- Keeps fingers, leads and dropped screws out of an open gear mesh on a steel carrier plate.
- Datum: the pinion's axis and the plate's top, in mm; y points away from the big gear.
- Pinion: 55 across the tips. With its retaining screw it reaches 36 up.
- Big gear: 405 across the tips, its axis at y -225. It turns, so the fence must stay open on that side and clear the teeth by at least 4.
- A turning plate covers the mesh, 43 up. Screw heads under it pass overhead, 38.9 up.
- The plate is structural steel. Behind the pinion it ends at y +37, with corners rounded to 14. Its sides slant from x ±44 at y +26 to x ±53 at y -19. Four M5 screws are sunk flush in it at x ±24.7, y ±24.7, with heads 11.2 across. It gets welding, machining and paint anyway.
- Load: a careless push of 100 N.
- 300 a year.

Three sides need closing and the fourth must stay open, so the fence is a U bent from one strip. It is laser-cut from 3.04 mm S355 sheet and welded to the plate from outside only, because the sunk screw heads come within 0.65 mm of its back wall. That needs no screws or feet on the narrow edge, and it is painted along with the plate.

Inside, the U is 64 mm wide, which leaves 4.5 mm beside the pinion, and its back wall is 3.5 mm from the teeth. Outside it is 70 mm wide and ends at y +34, so it still stands fully on the plate. The legs stop at y -19. There they are 6 mm from the big gear's tips, too little for a finger.

The height is 36 mm: level with the pinion's retaining screw, and 2.9 mm under the screw heads that sweep past. The two bends have an inside radius of 3 mm and stiffen the wall against a push.

The part in build123d (millimetres):

```python
"""Pinion fence."""

from math import acos, sin, tan
from build123d import *

GA11 = 3.04
FENCE_HALF, FENCE_FRONT, FENCE_H = 32, -19, 36  # about the turn pinion


def outline(*corners):
    """A face through corners (x, y) or (x, y, radius)."""
    if sum(a[0] * b[1] - a[1] * b[0] for a, b in zip(corners, corners[1:] + corners[:1])) < 0:
        corners = corners[::-1]
    runs = []
    for k, corner in enumerate(corners):
        here, before, after = (Vector(c[0], c[1]) for c in (corner, corners[k - 1], corners[(k + 1) % len(corners)]))
        if len(corner) == 2:
            runs.append([here])
            continue
        a, b = (before - here).normalized(), (after - here).normalized()
        half, r = acos(a.dot(b)) / 2, corner[2]
        runs.append([here + a * (r / tan(half)), here + (a + b).normalized() * (r / sin(half) - r), here + b * (r / tan(half))])
    edges = []
    for run, following in zip(runs, runs[1:] + runs[:1]):
        if len(run) == 3:
            edges.append(Edge.make_three_point_arc(*run))
        if (run[-1] - following[0]).length > 1e-6:
            edges.append(Edge.make_line(run[-1], following[0]))
    return Face(Wire(edges))


def folded(t, r, *path):
    """The section of a sheet that lies to the left of a path of right angles; r is the inside radius of its bends."""
    ways = [Vector(b[0] - a[0], b[1] - a[1]).normalized() for a, b in zip(path, path[1:])]
    near, far = [], []
    for k, point in enumerate(path):
        legs = ways[max(k - 1, 0) : k + 1]
        across = (point[0] - t * sum(w.Y for w in legs), point[1] + t * sum(w.X for w in legs))
        radii = ((r + t,), (r,)) if len(legs) == 2 else ((), ())
        radii = radii[::-1] if legs[0].cross(legs[-1]).Z < 0 else radii
        near.append((*point, *radii[0]))
        far.append((*across, *radii[1]))
    return outline(*near, *far[::-1])


with BuildPart() as part:
    extrude(folded(GA11, 3, (-FENCE_HALF, FENCE_FRONT), (-FENCE_HALF, FENCE_HALF - 1), (FENCE_HALF, FENCE_HALF - 1), (FENCE_HALF, FENCE_FRONT)), amount=FENCE_H, dir=(0, 0, 1))

result = part.part
```
